Between a robot's tool flange and its gripper plate goes a spacer. Heights are from the flange's face.

- Flange: ISO 9409-1-100-6-M8, with six M8 threads on 100 mm, the nearest 30° from the pin, a 63 mm recess, 6 mm deep, and an 8 mm pin, 50 mm from the centre, that stands out 8 mm. A 40 mm hole in its middle opens to the input shaft of the wrist's reducer.
- The gripper plate's back lies at 98 mm. The plate is 18 mm thick, with a central 50 mm bore, four 9 mm holes on a 70 mm circle, the nearest 45° from its dowel, and a 10 mm dowel hole 35 mm from the centre, opposite the flange's pin.
- The spacer is screwed to the flange first. The finished gripper follows, with its screws put in from the front.
- Load: 60 kg centred 150 mm from the flange, and 590 N m of twist at peak.
- Weight counts against the payload. Grinding dust and spray.
- 1,200 a year.

Apart from the off-centre holes everything here is concentric, so it is turned from 6061-T6 bar and drilled from both sides on the mill. Aluminium keeps the weight down, and a blind 40 mm bore from the flange's side takes out more. It ends at 98 mm, because a bore right through would let dust and spray in through the plate's bore and on through the flange's hole to the reducer. The 5 mm floor left in the front spigot shuts the way and adds 17 g.

A spigot 62.92 mm across enters the flange's recess with 0.08 mm of play, because the round 8 mm pin also locates. At the front a 49.96 mm spigot centres the plate.

The flange screws sit on seats 18 mm up. Ways 14 mm wide lead to them from the front, so short M8 screws do. The neck is 118 mm in diameter, which leaves 2 mm of wall outside those ways. The foot is 135 mm.

Four M8 threads, 20 mm deep, take the plate. A 10 mm dowel clocks it. If it took the whole 590 N m alone, it would bear with 590 / 0.035 = 16.9 kN on 10 × 15 mm, or 112 MPa.

CAD program (CadQuery, mm):

```python
"""Adapter."""

import cadquery as cq

LEAD_IN = 0.5
SLIP = 0.04
PITCH = {3: 0.5, 4: 0.7, 5: 0.8, 6: 1, 8: 1.25, 10: 1.5, 12: 1.75, 14: 1.5, 16: 2, 20: 2.5}
CLEAR = {3: 3.4, 4: 4.5, 5: 5.5, 6: 6.6, 8: 9, 10: 11, 12: 13.5, 16: 17.5, 20: 22}
DOWEL = (10, 30)  # the dowel's diameter and length
FLANGE_PCD = 100
FLANGE_RECESS = 63
FLANGE_PIN = 8
ADAPTER_FOOT, ADAPTER_NECK, ADAPTER_L, ADAPTER_PCD, ADAPTER_SPIGOT = (135, 36), 118, 98, 70, 50

ADAPTER_SEAT = 18
ADAPTER_PLAY = 2 * SLIP  # in the flange's recess, as ISO 9409-1 clocks the tool by a round pin
ADAPTER_BORE = 40

rear_r = (FLANGE_RECESS - ADAPTER_PLAY) / 2
foot_r, foot_end = ADAPTER_FOOT[0] / 2, ADAPTER_FOOT[1]
neck_r = ADAPTER_NECK / 2
front_r = (ADAPTER_SPIGOT - SLIP) / 2
bore_r = ADAPTER_BORE / 2

# (radius, height) points, with a lead-in on each free corner
outer = [
    (rear_r - LEAD_IN, -5),
    (rear_r, -5 + LEAD_IN),
    (rear_r, 0),
    (foot_r - LEAD_IN, 0),
    (foot_r, LEAD_IN),
    (foot_r, foot_end - LEAD_IN),
    (foot_r - LEAD_IN, foot_end),
    (neck_r, foot_end),
    (neck_r, ADAPTER_L - LEAD_IN),
    (neck_r - LEAD_IN, ADAPTER_L),
    (front_r, ADAPTER_L),
    (front_r, ADAPTER_L + 5 - LEAD_IN),
    (front_r - LEAD_IN, ADAPTER_L + 5),
]
# blind: the floor in the front spigot keeps dust and spray from the reducer
inner = [
    (0, ADAPTER_L + 5),
    (0, ADAPTER_L),
    (bore_r, ADAPTER_L),
    (bore_r, -5 + LEAD_IN),
    (bore_r + LEAD_IN, -5),
]

piece = cq.Workplane("XZ").polyline(outer + inner).close().revolve(360, (0, 0, 0), (0, 1, 0))

ADAPTER_TOP = cq.Workplane("XY", origin=(0, 0, ADAPTER_L))

# flange screws, with room for their heads
piece = (
    piece.copyWorkplane(ADAPTER_TOP)
    .polarArray(FLANGE_PCD / 2, 30, 360, 6)
    .cboreHole(CLEAR[8], 14, ADAPTER_L - ADAPTER_SEAT)
)

# flange pin
piece = (
    piece.copyWorkplane(cq.Workplane("XY"))
    .pushPoints([(FLANGE_PCD / 2, 0)])
    .circle(FLANGE_PIN / 2)
    .cutBlind(9)
)

# plate screws: a thread is drawn at its major diameter, with the tap drill's hole below
piece = (
    piece.copyWorkplane(ADAPTER_TOP)
    .polarArray(ADAPTER_PCD / 2, 45, 360, 4)
    .cboreHole(8 - PITCH[8], 8, 20, depth=20 + 2 * PITCH[8])
)

# plate dowel
piece = (
    piece.copyWorkplane(ADAPTER_TOP)
    .pushPoints([(-ADAPTER_PCD / 2, 0)])
    .hole(DOWEL[0], DOWEL[1] / 2 + 1)
)

result = piece
```
